- Holds at least 250 ml of dust in a robot vacuum; lifted out upward and emptied by hand. 100,000 a year.
- Datum: floor under the robot's centre; x forward, y left, z up, mm.
- Stands on ribs at z 21, in a well from x -63.7 to 42.7, y ±49.25; bays at the hinges reach out to y -54.6 above z 61. Ramps on the well's walls, ahead and behind at y ±28 and on both sides at x -40.5 and 19.5, centre it: they leave 0.3 play at its foot, ahead and on each side, and 0.7 behind its top.
- Intake: 9 x 70 opening at x 25, foam round it at z 21. A 0.3 rubber flap must close it inside the bin.
- Fan: 32 inlet at z 43; its 3 mm foam ring, 41 across, starts at x -64.1 and wants about 30% squeeze.
- Filter: 82 x 43 x 14.6 with a 2 mm seal, over the fan's inlet, pulled out by hand. Two upright rails on its front, from y ±37.4 to ±39, stand 0.9 proud near the foot and 1.9 at the top.
- Cover: underside z 71.4, with 2 mm foam. Hinge pins 2 x 18 along x at y -49.8, z 71.4, centred on x -40.5 and 19.5; cover knuckles 12 wide. Its catch hangs on the left at x -10.5, inner face y 47.2, with a window 8.6 wide from z 51.4 up.

The bin fills most of the well: 103 x 92 mm outside, in ABS with walls of about 2 mm. Ahead of the filter the room is 82 x 87 x 48 mm, less 25 ml for the chimney, so about 317 ml.

The intake rises as a chimney to z 48, which keeps settled dust from running back. Its top has a 2.8 mm land in front, where the flap is glued. The rim ends at z 70, which squeezes the cover's foam to 1.4 mm.

The rear wall has a flat, round seat for the fan's foam, at x -62, so the 3 mm ring is squeezed to 2.1, or by 30%, but only to 2.4, or by 20%, with the bin at the front of its play, where the ring pushes it. That misses the 30% wanted: the seat must move 0.3 back, to x -62.3, which gives 2.1 there. A 45 degree chamfer round the floor leads the bin down past that ring. Inside, upright ribs wedge the filter against the rear wall, and two low ones hold it above the floor's rounded corner.

The hinge lugs stand either side of each knuckle, and an 8 mm barb on the left takes the catch. Slides form the port, the barb and the pin holes.

The model, in build123d:

```python
"""Dust bin."""

import math
from functools import cache
from build123d import *

SIDES = (1, -1)  # left, right
DRAFT, RIB_DRAFT = 1, 0.6
TOP = 83.5
PIN_RUN = 2.12
SLOT = (20.5, 29.5, -35, 35)  # 5.4 L/s rise through it at 8.6 m/s
BIN, BIN_Z, BIN_LINE, BIN_TOP, BIN_WALL, CHIMNEY_Z = (-62, 41, -46, 46), 21, 62, 70, 2.2, 48
BIN_X = (BIN[0] + BIN[1]) / 2
COVER_Z = 71.4
COVER_HINGE_Y = -49.8
COVER_HINGE_XS = (BIN_X - 30, BIN_X + 30)
KNUCKLE_W = 12
COVER_PIN_L = 18
CATCH_Y = BIN[3] + 1.2
CATCH_Z = 51.4
CATCH_BARB = 0.8
FILTER_W = 82
FILTER_H = 43
FILTER_Z = 45.8
FILTER_RIB = -42
FAN_Z = 43
PORT_D = 32


def oblong(x0, x1, y0, y1, r=0, grow=0):
    with BuildSketch() as s:
        with Locations(((x0 + x1) / 2, (y0 + y1) / 2)):
            size = abs(x1 - x0) + 2 * grow, abs(y1 - y0) + 2 * grow
            RectangleRounded(*size, r) if r else Rectangle(*size)
    return s.sketch


def centred(length, width, r=0, at=(0, 0)):
    return oblong(at[0] - length / 2, at[0] + length / 2, at[1] - width / 2, at[1] + width / 2, r)


def discs(d, *spots):
    with BuildSketch() as s:
        with Locations(*(spots or [(0, 0)])):
            Circle(d / 2)
    return s.sketch


def outline(points, r=0):
    with BuildSketch() as s:
        with BuildLine():
            Polyline(*points, close=True)
        make_face()
        if r:
            fillet(s.vertices(), r)
    return s.sketch


def tapered(sketches, z0, z1, draft=DRAFT, on=Plane.XY, r0=0, r1=0):
    """Solids extruded from z0 to z1, whose sides lean in by the draft on the way; r0 and r1 round the edges of those two ends."""
    base, solids = on.offset(z0), []
    way = base.z_dir * math.copysign(1, z1 - z0)
    for sketch in sketches if isinstance(sketches, list) else [sketches]:
        for face in sketch.faces():
            solid = Solid.extrude(base.location * face, way * abs(z1 - z0))
            sides = [f for f in solid.faces() if abs(f.normal_at().dot(way)) < 0.5]
            solid = solid.draft(sides, Plane(base.origin, z_dir=way), draft) if draft else solid
            for r, end in ((r0, 0), (r1, -1)):
                if r:
                    solid = solid.fillet(r, solid.faces().sort_by(Axis(base.origin, way))[end].edges())
            solids.append(solid)
    return solids


def blend(radius):
    """Rounds the corners in which the last feature meets the piece."""
    fillet(edges(Select.NEW), radius)


def pad(sketches, z0, z1, draft=DRAFT, on=Plane.XY, r0=0, r1=0, root=0):
    add(tapered(sketches, z0, z1, draft, on, r0, r1))
    if root:
        blend(root)


def pocket(sketches, z0, z1, draft=DRAFT, on=Plane.XY, r0=0, r1=0):
    add(tapered(sketches, z0, z1, draft, on, r0, r1), mode=Mode.SUBTRACT)


AHEAD = Plane.YZ  # sketches in y and z; a height on it is x


def bin_outline(grow=0):
    return oblong(*BIN, 4.5 + grow, grow)


BARB_W = 8
COVER_AXIS = (COVER_HINGE_Y, COVER_Z)
BIN_FLOOR = BIN_Z + BIN_WALL
FLAP_LAND = 3


@cache
def make_bin():
    with BuildPart() as p:
        pad(bin_outline(), BIN_LINE, BIN_Z)
        pad(bin_outline(), BIN_LINE, BIN_TOP, RIB_DRAFT)
        pocket(bin_outline(0.2 - BIN_WALL), BIN_TOP, BIN_FLOOR, r1=BIN_WALL / 2)
        pad(oblong(SLOT[0], SLOT[1] + FLAP_LAND - 1.6, *SLOT[2:], 3.6, 1.6), BIN_FLOOR - 1, CHIMNEY_Z, root=BIN_WALL / 2)
        pocket(oblong(*SLOT, 2), BIN_Z, CHIMNEY_Z + 1, RIB_DRAFT)
        with BuildPart():  # ribs that wedge the filter against the rear wall, and a shorter pair that centres it
            pad([oblong(FILTER_RIB, FILTER_RIB + 1.3, side * (FILTER_W / 2 - 5), side * BIN[3]) for side in SIDES], BIN_TOP - 4, BIN_FLOOR - 0.5, -RIB_DRAFT)
            pad([oblong(FILTER_RIB - 11, FILTER_RIB - 9.7, side * (FILTER_W / 2 + 0.5), side * BIN[3]) for side in SIDES], FILTER_Z, BIN_FLOOR - 0.5, -RIB_DRAFT)
            add(tapered(bin_outline(-0.8), BIN_TOP, BIN_Z), mode=Mode.INTERSECT)
        blend(0.4)
        pad([centred(8, 1.3, 0.4, (BIN[0] + 11, y)) for y in (-25, 25)], BIN_FLOOR - 0.5, FILTER_Z - FILTER_H / 2, 0)  # they hold the filter above the floor's round corner
        tip = CATCH_Y + CATCH_BARB
        pad(outline([(BIN[3] - 1, CATCH_Z), (tip, CATCH_Z), (tip, CATCH_Z + 0.5), (BIN[3] - 1, CATCH_Z + 5.5)]), BIN_X - BARB_W / 2, BIN_X + BARB_W / 2, 0, AHEAD)
        with BuildSketch(mode=Mode.PRIVATE) as lug:  # the open cover lies on its shoulder
            add(discs(4.8, COVER_AXIS))
            add(oblong(COVER_HINGE_Y - 2.4, COVER_HINGE_Y + 2.4, BIN_LINE, COVER_Z))
            add(oblong(COVER_HINGE_Y - 4, BIN[2] + 1, BIN_LINE, COVER_Z - BIN_WALL))
            add(discs(PIN_RUN + 0.08, COVER_AXIS), mode=Mode.SUBTRACT)
        with BuildPart():
            pad(lug.sketch, BIN[0], BIN[1], 0, AHEAD)
            add(tapered([oblong(x + k * (KNUCKLE_W / 2 + 0.1), x + k * (COVER_PIN_L / 2 + 0.1), COVER_HINGE_Y - 4, BIN[2] + 2) for x in COVER_HINGE_XS for k in SIDES], BIN_LINE, TOP, RIB_DRAFT), mode=Mode.INTERSECT)
        with BuildPart():  # flat seat for the fan's seal
            pad(discs(PORT_D + 9.4, (0, FAN_Z)), BIN[0], BIN[0] + 1, -45, AHEAD)
            pocket(oblong(-70, 0, -30, 30), BIN_LINE, BIN_TOP, 0)
        pocket(discs(PORT_D, (0, FAN_Z)), BIN[0] - 1, BIN[0] + 5, 0, AHEAD)
        with BuildPart(mode=Mode.SUBTRACT):  # chamfer that leads the bin over the fan's seal
            pad(bin_outline(1), BIN_Z, BIN_Z + 3, 0)
            pocket(bin_outline(-BIN_WALL), BIN_Z, BIN_Z + 3, -45)
    return p.part


result = make_bin()
```
